One of the four posts under a laser cutter's guide frame also carries the two sensors that end the bed's travel. We build 400 machines a year, with one such post each. Heights count from the sill it stands on, other sizes from its axis.

A cap plate lies on top, at 329 mm. The sensors lie against the face toward the work bay, 15 mm from the axis, centred at 82 and 308 mm. Each has two M3 screws, 11 mm apart, one above the other, which reach 7 mm into the post. A sensor looks backward: its tip is 28 mm behind its screws, it senses over 4 mm, and the bed's edge passes 30 mm behind the axis. A flap switch, 28 mm wide, is glued to the front face, 15 mm ahead of the axis. At the foot, a bearing begins 23 mm behind the axis.

The gantry drive can push the frame backward or forward with 42 N.

Threads decide the wall here, not strength. The sensors' M3 screws go straight into the post, and a 4 mm wall gives them 4 / 0.5 = 8 turns; a 2 mm wall would give four. I take 30 x 30 x 4 mm S235 square tube, sawn to 329 mm, and powder-coat it after welding with the threads masked.

The 30 mm section puts its faces 15 mm from the axis, where sensors and flap switch need them, and stays 8 mm clear of the bearing at the foot.

All four holes are on the face toward the bay, on its centreline, at 76.5, 87.5, 302.5 and 313.5 mm. The sensor tips then stand 2 mm from the bed's edge, half their range. A jig places the holes, because their height sets where the bed stops.

If this post alone took the drive's 42 N at its top, it would bend 42 x 329³ / (3 x 210,000 x 43,900) = 0.05 mm.

CAD program (CadQuery, mm):

```python
"""Sensor post."""

import cadquery as cq

PLATE = 2
BOTTOM = 450
FLOOR_TOP = BOTTOM + PLATE
BEAM_Z = 927.5
PORT_Z = 24.5
HEAD_Z = BEAM_Z - PORT_Z
BLOCK_TOP = 13
GANTRY_SECTION = (20, 35)
GANTRY_TOP = HEAD_Z - PLATE - BLOCK_TOP
GANTRY_LOW = GANTRY_TOP - GANTRY_SECTION[1]
CARRIAGE_THICK = 5
FLAG_LAP = 5
FRAME_TUBE = 30
FRAME_WALL = 4
FRAME_TOP = GANTRY_LOW - CARRIAGE_THICK - BLOCK_TOP
FRAME_LOW = FRAME_TOP - FRAME_TUBE
POST_CAP = 4
SILL_SECTION = (40, 20)
SILL_TOP = FLOOR_TOP + SILL_SECTION[1]
SENSOR_SCREWS = 11
BED_LIMITS = (605, 815)
HONEYCOMB_THICK = 15
BLADE_SECTION = (3, 25)
BLADE_SEAT = 10
BED_CHANNEL = (40, 30)
BED_STACK = HONEYCOMB_THICK + BLADE_SECTION[1] - BLADE_SEAT + BED_CHANNEL[1]


def pair(span, mid=0):
    return [mid - span / 2, mid + span / 2]


def box_section(width, height, wall):
    return {"w": width, "h": height, "wall": wall, "r": wall + 1}


def box_tube(section, length):
    width, height, wall, corner = section.values()
    bore = (
        cq.Workplane("XY")
        .rect(width - 2 * wall, height - 2 * wall)
        .extrude(length)
        .edges("|Z")
        .fillet(corner - wall)
    )
    return cq.Workplane("XY").rect(width, height).extrude(length).edges("|Z").fillet(corner).cut(bore)


FRAME_SECTION = box_section(FRAME_TUBE, FRAME_TUBE, FRAME_WALL)
POST_LENGTH = FRAME_LOW - POST_CAP - SILL_TOP
BED_SENSOR_Z = (BED_LIMITS[0] - BED_STACK + 2 * PLATE + FLAG_LAP, BED_LIMITS[1] - BED_STACK + BED_CHANNEL[1] - FLAG_LAP)  # the channel's flat wall is their flag
POST_SENSOR_HOLES = [(0, v) for z in BED_SENSOR_Z for v in pair(SENSOR_SCREWS, z - SILL_TOP)]

sensor_holes = cq.Workplane("YZ").pushPoints(POST_SENSOR_HOLES).circle(3 / 2).extrude(-FRAME_TUBE)

result = box_tube(FRAME_SECTION, POST_LENGTH).cut(sensor_holes)
```
